Each side of every coil in a twelve-tooth 220 V stator needs insulating from the steel and from the next coil, which may belong to another phase. With radii from the motor's axis and widths from the tooth's middle, the tooth's flank is at 3.2 mm, the yoke's flat face at 31.7 mm, the middle of the slot lies 15° from the tooth's, and end caps on the 55 mm stack have walls at 22.9 and 31.7 mm that can hold the piece from 0 to 3.6 mm beyond the steel. The teeth are separate segments, joined into a ring only once they are wound. The coil is wound in place after the insulation is in, creepage from wire to steel has to exceed 2.5 mm, and 1.2 million pieces a year are wanted.

Winding needs an open slot, but afterwards the coil has to be closed in on all sides. A folded film does both, where a moulded sleeve would bar the wire or take more room. I use oriented polyester film, 0.35 mm thick, drawn off the reel through a creasing die and cut to length.

The film has four legs. One crosses the slot's mouth at 22.9 mm, the next lies along the tooth, and the third along the yoke. The last is a flap that stands open for winding and is then folded down over the coil, 0.03 mm short of the slot's middle. The neighbouring coil has its own flap, so 0.7 mm of film parts the two coils.

The length is 59.6 mm, 2.3 mm beyond the steel at each end. With the film's own edge the creepage path is 2.3 + 0.35 = 2.65 mm. The legs at 22.9 and 31.7 mm spring between the end caps' walls and hold the liner until the coil is wound.

The part in build123d (millimetres):

```python
"""Slot liner. A sleeve round one side of a coil: across the slot's mouth, along tooth and yoke, and back over the coil.
The flap stands open for winding and is then folded down, so that two films lie between the phases."""

import math
from build123d import *

def polar(r, angle):
    return r * math.cos(math.radians(angle)), r * math.sin(math.radians(angle))


TEETH = 12
STACK = 55
TOOTH_HALF_ANGLE = 180 / TEETH
TOOTH_HALF = 3.2
NECK_X = 22.7
YOKE_X = 31.7
LINER_T, LINER_BEND_R = 0.35, 0.15
LINER_LAP = 2.3  # over the insulators at both ends: with the film's edge, over 2.5 of creepage
LINER_X, LINER_LIP_Y = NECK_X + 0.2, 5.7  # its leg across the slot's mouth
FLAP_GAP, FLAP_END_X = 0.03, 22.4  # its flap lies this far off the middle of the slot


def outline(points, plane=Plane.XY):
    """A closed outline through (x, y) or (x, y, corner radius)."""
    if sum(a[0] * b[1] - b[0] * a[1] for a, b in zip(points, points[1:] + points[:1])) < 0:
        points = points[::-1]
    with BuildSketch() as sketch:
        Polygon(*[p[:2] for p in points], align=None)
        for x, y, *radius in points:
            if radius:
                fillet(sketch.vertices().sort_by_distance((x, y, 0))[0], radius[0])
    return plane * sketch.sketch


def flap_at(x, off):
    """The point at x that lies off the middle of the slot by so much."""
    half = math.radians(TOOTH_HALF_ANGLE)
    return x, x * math.tan(half) - off / math.cos(half)


LINER = [(LINER_X, LINER_LIP_Y), (LINER_X, TOOTH_HALF), (YOKE_X, TOOTH_HALF), flap_at(YOKE_X, FLAP_GAP), flap_at(FLAP_END_X, FLAP_GAP)]

t, r = LINER_T, LINER_BEND_R
lip, *corners, end = LINER
across = polar(t, TOOTH_HALF_ANGLE - 90)
inside = [(end[0] + across[0], end[1] + across[1]), (*flap_at(YOKE_X - t, FLAP_GAP + t), r), (YOKE_X - t, TOOTH_HALF + t, r),
          (LINER_X + t, TOOTH_HALF + t, r), (LINER_X + t, LINER_LIP_Y)]
with BuildPart() as part:
    extrude(outline([lip, *[(*p, r + t) for p in corners], end, *inside]), STACK / 2 + LINER_LAP, both=True)

result = part.part
```
